A double gear between a small stepper and a fine adjusting screw, slowing the motion 3:1 twice. Heights are measured downwards from the plate it hangs under.

- It turns freely on a fixed steel shoulder, 2.5 mm diameter and 10 mm long, between the plate and a 7 mm screw head.
- Round the shoulder, the plate has a ring groove 0.6 mm deep, from 1.9 to 4.1 mm radius.
- Driving pinion: acetal, 12 teeth, module 0.5, 20°, profile shift +0.3, height 1.5 to 6.0, axis 12 mm away.
- Driven gear: acetal, 36 teeth, shift -0.3, height 6.2 to 9.65, moving ±0.35 with its screw, axis 12 mm away on the opposite side.
- The driven screw's 4 mm collar passes at heights 1 to 6.5.
- Motor torque up to 3 mN·m; backlash about 0.1 mm in each pair.
- 6,000 a year.

Both ratios are 3:1 at 12 mm centres, so the gear needs a 36-tooth wheel and a 12-tooth pinion in one piece. I mould it in PA6, because nylon against the neighbours' acetal wears less than acetal on acetal.

The wheel is 2.5 mm thick, at height 2.5 to 5.0, well inside the driving pinion's face. Its tips pass the screw's collar with 0.7 mm to spare. The small pinion runs from 5.0 to 9.85, so the moving gear keeps 3.3 mm of tooth contact, and still 3.15 mm when the end play lets the pinion rise to 9.7. At full motor torque its teeth carry 9 mN·m / 3 mm = 3 N.

The bore is 2.6 mm on the 2.5 mm shoulder, and the length of 9.7 mm leaves 0.3 mm of end play. A hub fills the space up to the plate. The gate is on its top face at 3 mm radius, where any stub runs in the plate's groove and not in the teeth.

The part in FreeCAD (millimetres):

```python
"""Idler. Z points up and the plate's underside lies at z = -27, so a height h below the plate is z = -27 - h."""

import FreeCAD as App
import Part
from FreeCAD import Vector
from math import acos, cos, pi, radians, sin, tan

DRAFT = 1
PLATE_LOW = -27
MODULE = 0.5
PINION = 12
WHEEL = 36
SHOULDER_L = 10
IDLER_WHEEL, IDLER_TOP, IDLER_GATE = (-32, -29.5), PLATE_LOW - 0.15, 3  # the gate lies on the hub's top, at this radius


def teeth(count, a, b, turn=0):
    """Involute gear from z = a to b, 20 degrees, shifted 0.3 toward the pinion, with 0.1 of backlash in the pair."""
    shift, pitch = (0.3 if count == PINION else -0.3), MODULE * count / 2
    base, root, tip = pitch * cos(radians(20)), pitch + MODULE * (shift - 1.25), pitch + MODULE * (shift + 0.95)

    def involute(r):
        angle = acos(min(base / r, 1))
        return tan(angle) - angle

    def half(r):
        thickness = MODULE * (pi / 2 + 2 * shift * tan(radians(20))) - 0.05
        return thickness / (2 * pitch) + involute(pitch) - involute(r)

    def point(r, i, side):
        angle = radians(turn) + 2 * pi * i / count + side * half(r)
        return Vector(r * cos(angle), r * sin(angle), a)

    middle = (root + tip) / 2
    flanks = []
    for i in range(count):
        for side, radii in ((-1, (root, middle, tip)), (1, (tip, middle, root))):
            flanks.append([point(r, i, side) for r in radii])

    edges = []
    for (start, mid, end), following in zip(flanks, flanks[1:] + flanks[:1]):
        edges.append(Part.Arc(start, mid, end).toShape())
        edges.append(Part.LineSegment(end, following[0]).toShape())
    return Part.Face(Part.Wire(edges)).extrude(Vector(0, 0, b - a))


hub_radius = (2 * IDLER_GATE + 1.6) / 2
hub_height = IDLER_TOP - IDLER_WHEEL[1]
hub = Part.makeCone(
    hub_radius,
    hub_radius - hub_height * tan(radians(DRAFT)),
    hub_height,
    Vector(0, 0, IDLER_WHEEL[1]),
)
wheel = teeth(WHEEL, *IDLER_WHEEL, turn=-45 + 180 / WHEEL)
pinion = teeth(PINION, PLATE_LOW - SHOULDER_L + 0.15, IDLER_WHEEL[0], turn=135)

result = (
    wheel.fuse(hub)
    .fuse(pinion)
    .cut(Part.makeCylinder(2.6 / 2, PLATE_LOW + 40, Vector(0, 0, -40)))
)
Part.show(result)
```
